A 47 g indoor toy hovers on small rotors, and this one turns anticlockwise seen from above. Heights are from the end face of its motor.

- Shaft: 1.0 mm across, standing 5.0 mm out of the face. The propeller must hold by itself and must not rub on the motor.
- Round the shaft, a fixed lip 0.7 mm high leaves a 5.4 mm opening.
- A guard ring surrounds the rotor at radius 24.7 mm. Bars pass above, at 11 mm over the axis and 7.3 mm near the ring. Spokes below reach 1.3 mm at radius 22.7 mm and slope up to 2.4 mm at the ring.
- Hover: 0.128 N of lift at 22,700 rpm, for no more than 0.64 mN m.
- Full throttle: 31,000 rpm.
- It may strike a finger or a curtain, so it should be light and give way.
- Needed: 200,000 a year.

Polypropylene is light and bends before it breaks, and injection moulding forms the twisted blades and the hub in one shot.

Two blades reach a radius of 22.5 mm, 2.2 mm short of the ring. Their pitch is 25 mm. At radius 17 mm the blade stands at 13°, while the hover airflow of 5.8 m/s against 40 m/s of blade speed comes in at 8°. That leaves 5° of incidence, with some camber to help. Near the hub the angle is held at 26°. The blades are 0.9 mm thick in the middle and 0.6 mm at their edges. At 31,000 rpm each pulls with about 12 N, or roughly 4 MPa at the root.

The 4.5 mm hub has a 0.94 mm bore for a press fit. A shoulder inside stops on the shaft's tip and keeps the hub 0.5 mm off the motor. A small vent above lets the air out during pressing. The hub narrows to 3.8 mm at its foot, which leaves almost 0.8 mm all round inside the lip.

The part in CadQuery (millimetres):

```python
"""CCW propeller. The shaft's axis is z, and the motor's end face lies at z = 19 (MOTOR_TOP)."""

import cadquery as cq
from math import pi, radians, tan

MOTOR_LENGTH = 16
MOTOR_BASE = 3
MOTOR_TOP = MOTOR_BASE + MOTOR_LENGTH
SHAFT_OUT = 5
HUB_D, HUB_FOOT, HUB_TOP, HUB_BORE, HUB_VENT = 4.5, 19.5, 25.9, 0.94, 0.65
SHAFT_TOP = MOTOR_TOP + SHAFT_OUT
BLADE_Z, BLADE_PITCH, ROOT_ANGLE = 22.9, 25, 26
BLADE_THICK, BLADE_EDGE, BLADE_CAMBER = 0.9, 0.6, 0.055
BLADE = [(1, 1.7, -1.7), (3, 2.3, -2.5), (6, 2.8, -3.2), (10, 3.3, -3.7), (14, 3.7, -3.9), (17, 3.7, -3.8),
         (19.5, 3.2, -3.3), (21.2, 2.3, -2.5), (22.1, 1.3, -1.6), (22.5, 0.4, -0.8)]


def blade_slope(r):
    return min(BLADE_PITCH / (2 * pi * r), tan(radians(ROOT_ANGLE)))


def blade_height(r, y, lead, trail):
    """The blade's mean surface: a helix with a little camber."""
    along = (y - trail) / (lead - trail)
    return BLADE_Z + y * blade_slope(r) + 4 * BLADE_CAMBER * (lead - trail) * along * (1 - along)


def blade_section(r, lead, trail):
    """The blade's closed outline at radius r."""
    middle = (lead + trail) / 2
    crest = min(BLADE_THICK, BLADE_EDGE + 0.1 * (lead - trail)) / 2

    def point(y, lift):
        return (y, blade_height(r, y, lead, trail) + lift)

    return (
        cq.Workplane("YZ").workplane(offset=r)
        .moveTo(*point(trail, BLADE_EDGE / 2))
        .threePointArc(point(middle, crest), point(lead, BLADE_EDGE / 2))
        .lineTo(*point(lead, -BLADE_EDGE / 2))
        .threePointArc(point(middle, -crest), point(trail, -BLADE_EDGE / 2))
        .close()
        .val()
    )


def make_ccw_propeller():
    blade = cq.Workplane(obj=cq.Solid.makeLoft([blade_section(*section) for section in BLADE]))
    r, bore = HUB_D / 2, HUB_BORE / 2
    hub = (
        cq.Workplane("XZ")
        .moveTo(0, HUB_FOOT)
        .lineTo(r - 0.35, HUB_FOOT)
        .lineTo(r, BLADE_Z - 1.4)
        .lineTo(r, HUB_TOP - 1.5)
        .tangentArcPoint((r - 1.5, HUB_TOP), relative=False)
        .lineTo(0, HUB_TOP)
        .close()
        .revolve(360, (0, 0, 0), (0, 1, 0))
    )
    # Press fit on the motor's 1 mm shaft, down to a shoulder that keeps the hub off the can
    shaft_hole = (
        cq.Workplane("XZ")
        .polyline([(0, HUB_FOOT), (bore + 0.25, HUB_FOOT), (bore, HUB_FOOT + 0.4), (bore, SHAFT_TOP),
                   (HUB_VENT / 2, SHAFT_TOP), (HUB_VENT / 2 + 0.03, HUB_TOP), (0, HUB_TOP)])
        .close()
        .revolve(360, (0, 0, 0), (0, 1, 0))
    )
    return (
        hub
        .union(blade)
        .union(blade.rotate((0, 0, 0), (0, 0, 1), 180))
        .cut(shaft_hole)
    )


result = make_ccw_propeller()
```
